- A fixed axle: the return pulley of a toothed belt turns on it.
- All positions are from the belt's middle.
- The pulley carries two 6001 bearings (12 mm bore, 8 mm wide), 7 to 15 mm out on each side.
- The axle is held in a fork whose arms reach from 17.1 to 30.5 mm, with reamed 12 mm holes in line. It has to be pushed in from one side and come out again when the bearings are changed.
- One arm has an M5 set screw from above, 24 mm out.
- The belt loads the pulley with up to 1.8 kN at hard acceleration. It turns at up to 2,000 rpm; the axle stands still.
- Closed in, oily, no water.
- One in each machine, 600 a year.

The load bends the axle between bearings and fork. Half of 1.8 kN acts at the bearing's middle, 12.8 mm from the middle of the fork's arm, which makes 11.5 N m. On a 12 mm round that is 68 MPa, so plain C45 is ample and needs no hardening, since nothing turns on its surface.

It is turned from bar and then ground to 11.98 mm over its whole length. That slides through both reamed holes and both bearings with 0.02 mm of play. At 61 mm it ends flush with the fork, and both ends have 0.5 mm chamfers to start it into the holes.

The set screw would raise a burr on a round surface, and the burr would jam in the reamed hole on the way out. A flat 1 mm deep and 8 mm long under the screw keeps any mark below the diameter. It also stops the axle from turning or creeping sideways.

CAD program (build123d, mm):

```python
"""Idler axle."""

from build123d import *

LEAD_IN = 0.5
SLIP_FIT = 0.02
IDLER_BEARING = (12, 28, 8, 17.1)  # 6001: bore, outside, width, inner ring
YOKE_W = 61
LOCK_Y = 24
AXLE_FLAT, AXLE_FLAT_W = 1, 8


def profile(corners, voids=(), plane=Plane.XY):
    """A sketch through corners (u, v) or (u, v, radius), less its voids."""
    with BuildSketch(plane) as sketch:
        for k, loop in enumerate([corners, *voids]):
            Polygon(*[p[:2] for p in loop], align=None, mode=Mode.SUBTRACT if k else Mode.ADD)
            for u, v, r in [p for p in loop if len(p) > 2 and p[2]]:
                fillet(sketch.vertices().sort_by_distance((u, v, 0))[0], r)
    return sketch.sketch


def turned(corners):
    """Revolves a section (radius, z) about Z."""
    revolve(profile(corners, plane=Plane.XZ), Axis.Z)


def chamfered(r, z0, z1, c=LEAD_IN):
    """The corners of a diameter from z0 to z1, with both ends chamfered."""
    return [(r - c, z0), (r, z0 + c), (r, z1 - c), (r - c, z1)]


r = (IDLER_BEARING[0] - SLIP_FIT) / 2
with BuildPart() as axle:
    turned([(0, -YOKE_W / 2), *chamfered(r, -YOKE_W / 2, YOKE_W / 2), (0, YOKE_W / 2)])
    with Locations((0, IDLER_BEARING[0] / 2, LOCK_Y)):  # flat for the set screw
        Box(2 * r, 2 * AXLE_FLAT, AXLE_FLAT_W, mode=Mode.SUBTRACT)

result = axle.part
```
